A cushion is wanted for the outside of a half-round cover on a robot's upper arm. People will bump it and lean on it, up to about 150 N.

z runs along the arm from the shoulder axis. The plastic shell under the cushion is turned about the arm's centreline, with radius 81 mm at z 90, 79 at 104, 76 at 122 and 75 at 136, and ends at z 145.3. The cushion is bonded to it.
- On the shoulder side it meets the rim of another cushion, at z 96 in the middle, 87 at 40 mm to each side, and about 133 at the cover's split.
- The split lies 2.2 mm past the arm's middle plane; the opposite half's cushion starts at 3 mm.
- At z 145.7 the next cover begins, 81 mm in radius over its cushion, and should look continuous.

Dry rooms, wiped clean. 150 a year.

The next cover stands at 81 mm radius over a shell of 75, so 6 mm of foam makes the two run on flush. I keep 6 mm everywhere. The outside then swells with the shell, from 81 mm at the seam to 87 at z 90, and no spot is thinner to a hand than another.

The surface curves both ways, so flat sheet would crease. Moulding in a shut two-part tool gives the shape and a closed skin that can be wiped. The tool is simple enough for 150 a year.

The pad ends at z 145.3, which leaves 0.4 mm to its neighbour at 145.7. Its outer edge has only a 1 mm round, so that the joint reads as a line and not a groove. At the split it stops at 2.2 mm, 0.8 mm from the other half, so either cover can be taken off without tearing the foam. There are no holes: all the screws sit elsewhere.

The model, in CadQuery:

```python
"""Shoulder lip pad."""

import math
import cadquery as cq

UPPER_ARM = 291  # shoulder to elbow
PAD = 6
LOBE_GAP = 3
COVER_GAP = 0.8
END = UPPER_ARM / 2 - 0.2
BAND = 5
LIP_VASE = [(60, 76), (76, 84), (90, 87), (104, 85), (122, 82), (136, 81)]
LIP = [(89, 0), (86, 22), (81, 40), (87, 52), (102, 63), (126, 79), (138, 100)]


def beside(curve, inset, count):
    """Evenly spaced points that lie inset to the left of a flat curve."""
    spots = [(curve.positionAt(k / count), curve.tangentAt(k / count)) for k in range(count + 1)]
    return [(p.x - inset * t.y, p.y + inset * t.x) for p, t in spots]


def smooth(plane, points):
    return plane.spline(points, parameters=list(range(len(points))))


def vase(rows, end, inset=0, edge=1, past=0):
    """A body of revolution about z through rows, with a round edge at its end. An inset one runs past where that edge begins."""
    neck = rows[-1][1] - (rows[-2][1] - rows[-1][1]) * (end - edge - rows[-1][0]) / (rows[-1][0] - rows[-2][0]) / 2
    curve = cq.Edge.makeSpline([cq.Vector(r, z) for z, r in (*rows, (end - edge, round(neck)))])
    points = beside(curve, inset, 18)
    if past:
        r, top = points[-1][0], end - edge + past
        profile = smooth(cq.Workplane("XZ"), points).lineTo(r, top)
    else:
        r, top = points[-1][0], end
        points[-1] = (r, end - edge)
        middle = (r - edge * (1 - math.sqrt(0.5)), end - edge + edge * math.sqrt(0.5))
        profile = smooth(cq.Workplane("XZ"), points).threePointArc(middle, (r - edge, end))
    return profile.lineTo(0, top).lineTo(0, points[0][1]).close().revolve(360, (0, 0, 0), (0, 1, 0))


def across(half):
    """The curve through (z, half width), on both sides."""
    return cq.Edge.makeSpline([cq.Vector(-w, z) for z, w in half[:0:-1]] + [cq.Vector(w, z) for z, w in half])


def keyhole(half, x, inset):
    """That curve as an outline across x, closed beyond the vase."""
    points, far = beside(across(half), inset, 44), 130 - inset
    plane = cq.Workplane("YZ", origin=(x, 0, 0))
    return smooth(plane, points).lineTo(far, 2 * far).lineTo(-far, 2 * far).close().val()


def lip_key(inset):
    start = LOBE_GAP - COVER_GAP + 1
    return cq.Workplane(obj=cq.Solid.makeLoft([keyhole(LIP, start, inset), keyhole(LIP, start - 115, inset + 2)]))


outside = vase(LIP_VASE, END)
under = vase(LIP_VASE, END, PAD, past=4)
parting = LOBE_GAP - COVER_GAP
beyond = cq.Workplane("YZ", origin=(parting, 0, 0)).rect(400, 400).extrude(150)

result = outside.cut(under).intersect(lip_key(BAND)).cut(beyond)
```
